Door frames and cart legs scrape the corners of a delivery robot, and this piece takes the scrapes before the side panels do. Take the centre of the robot's 50 mm corner radius as datum, with x and y pointing outward. A top plate with that corner lies at heights 294 to 300. A steel shelf with its top at 255 carries M6 nuts at (-92, 17), (-64, 17), (17, -64) and (17, -92). Side panels below end at height 290, and their screw heads, at 282.5, reach out to 42 and should be hidden. The piece may run back to x = -116 and y = -124 and stand up to 20 mm beyond the corner radius. No screws should show from outside. Two opposite corners need it, 2,000 a year.

The panels need something that stands proud of them, so a rail runs round the corner 12 mm outside the 50 mm radius, between heights 275 and 298. Its top stays 2 mm below the top plate's surface and its outer edge is rounded. At 275 it also covers the panel screws.

To hide its own screws, the rail carries a flange that slips under the top plate. Four wells go down from this flange to the shelf, and the plate covers them once it is on. Each well has a 3 mm floor with a 9.5 mm hole for a steel sleeve, so the M6 screw clamps on metal and the plastic doesn't creep.

It is injection moulded in dark PC-ABS, which needs no paint that could scrape off. Walls are 3 mm, or 2.4 mm round the wells, and the underside is open, so the mould pulls straight up and down with about 1.2° of draft on the rail. How it bears hard knocks is still to be tested.

CAD program (OpenSCAD, mm):

```openscad
// Plain bumper.

$fn = 192;

HALF_W = 278;
HALF_L = 388;
CORNER_R = 50;
CORNER_X = HALF_W - CORNER_R;
CORNER_Y = HALF_L - CORNER_R;
BASE_H = 300;
WALL = 3;
DRAFT = 0.6;
SEAM = 0.4;
// from the robot's centrelines to the limits at x = -116 and y = -124
END_GAP = 112;
SIDE_GAP = 214;
BUMPER_Z = 275;
BUMPER_TOP = 298;
BUMPER_OUT = 12;
BUMPER_ROUND = 8;
BUMPER_IN = 2;
WELL_D = 13;
WELLS = [[-92, 17], [-64, 17], [17, -64], [17, -92]];  // from the centre of a corner
COVER_LIMITER = [7, 9.5, 12];
TOP_T = 6;
TOP_Z = BASE_H - TOP_T;
SHELF_T = 4;
SHELF_Z = 251;
SHELF_TOP = SHELF_Z + SHELF_T;
SLOPE = tan(DRAFT);
eps = 0.01;

// The two ends of a bumper: square under the top plate, bevelled where the rail shows.
// Each plane is [point, normal].
END_X = [END_GAP + 2 - CORNER_X, CORNER_R + 4, TOP_Z];
END_Y = [CORNER_R + 4, SIDE_GAP + 3 - CORNER_Y, TOP_Z];
BUMPER_ENDS = [
    [END_X, [-1, 0, 2 * SLOPE]],
    [END_X, [-1, 0.6, 2 * SLOPE]],
    [END_Y, [0, -1, 2 * SLOPE]],
    [END_Y, [0.6, -1, 2 * SLOPE]]
];
INBOARD = [
    [[CORNER_R + SEAM, 0, TOP_Z], [1, 0, 2 * SLOPE]],
    [[0, CORNER_R + SEAM, TOP_Z], [0, 1, 2 * SLOPE]]
];

// Holes down from z at each of the places.
module bore(places, z, d, depth) {
    for (p = places)
        translate([p[0], p[1], z - depth - eps])
            cylinder(d = d, h = depth + 2 * eps);
}

// What lies at least wall behind each of the planes.
module faceted(planes, wall = 0) {
    difference() {
        translate([-450, -450, -20]) cube([900, 900, 400]);
        for (p = planes) {
            n = p[1];
            translate(p[0])
                rotate([0, acos(n[2] / norm(n)), atan2(n[1], n[0])])
                    translate([-1500, -1500, -wall])
                        cube([3000, 3000, 1500]);
        }
    }
}

// A section (r, z) led round a corner whose centre is the origin, and on along both sides.
module round_corner() {
    length = 3 * CORNER_R;
    rotate_extrude(angle = 90) children();
    rotate([90, 0, 0]) linear_extrude(height = length) children();
    rotate([90, 0, 90]) translate([0, 0, -length]) linear_extrude(height = length) children();
}

// The bumper's rail and flange, carried down to the corner shelf.
module bumper_section(wall) {
    out = CORNER_R + BUMPER_OUT - wall;
    lip = CORNER_R + SEAM + wall;
    r = BUMPER_ROUND - wall;
    top = BUMPER_TOP - wall;
    deck = TOP_Z - SEAM - wall;
    inner = max(BUMPER_IN - wall, 0);
    foot = SHELF_TOP - wall;
    lean = 2 * SLOPE * (top - r - foot);

    // the rounded edge, a little flatter than a quarter circle
    arc_r = r + 0.2;
    inset = r / 2 + sqrt((arc_r * arc_r - r * r / 2) / 2);
    start = atan2(inset - r, inset);
    steps = 24;

    polygon(concat(
        [
            [out - r, top],
            [lip + 0.1, top],
            [lip, deck],
            [inner, deck],
            [max(inner - lean, 0), foot],
            [out + lean, foot],
            [out, top - r]
        ],
        [for (i = [1 : steps - 1])
            let (a = start + (90 - 2 * start) * i / steps)
            [out - inset + arc_r * cos(a), top - inset + arc_r * sin(a)]]
    ));
}

module bumper_wells(wall) {
    for (p = WELLS)
        translate([p[0], p[1], SHELF_TOP + WALL - wall])
            cylinder(
                r1 = WELL_D / 2 + 0.8 * wall,
                r2 = WELL_D / 2 + 0.8 * wall + 1,
                h = BASE_H - SHELF_TOP
            );
}

module bumper_skin() {
    difference() {
        intersection() {
            round_corner() bumper_section(0);
            faceted(BUMPER_ENDS);
        }
        bumper_wells(0);
    }
}

// The hollow behind the rail and under the flange, and all that lies below the rail.
module room() {
    intersection() {
        round_corner() bumper_section(WALL);
        union() {
            faceted(BUMPER_ENDS, WALL);
            faceted(INBOARD);
        }
    }
    faceted([[[0, 0, BUMPER_Z], [0, 0, 1]]]);
}

// Rear left and front right; the origin is the centre of the corner, on the floor.
module plain_bumper() {
    difference() {
        bumper_skin();
        difference() {
            room();
            bumper_wells(WALL);
            bore(WELLS, SHELF_TOP, WELL_D + 1.6 * WALL, 1);
        }
        bore(WELLS, SHELF_TOP + WALL, COVER_LIMITER[1], WALL);
    }
}

plain_bumper();
```
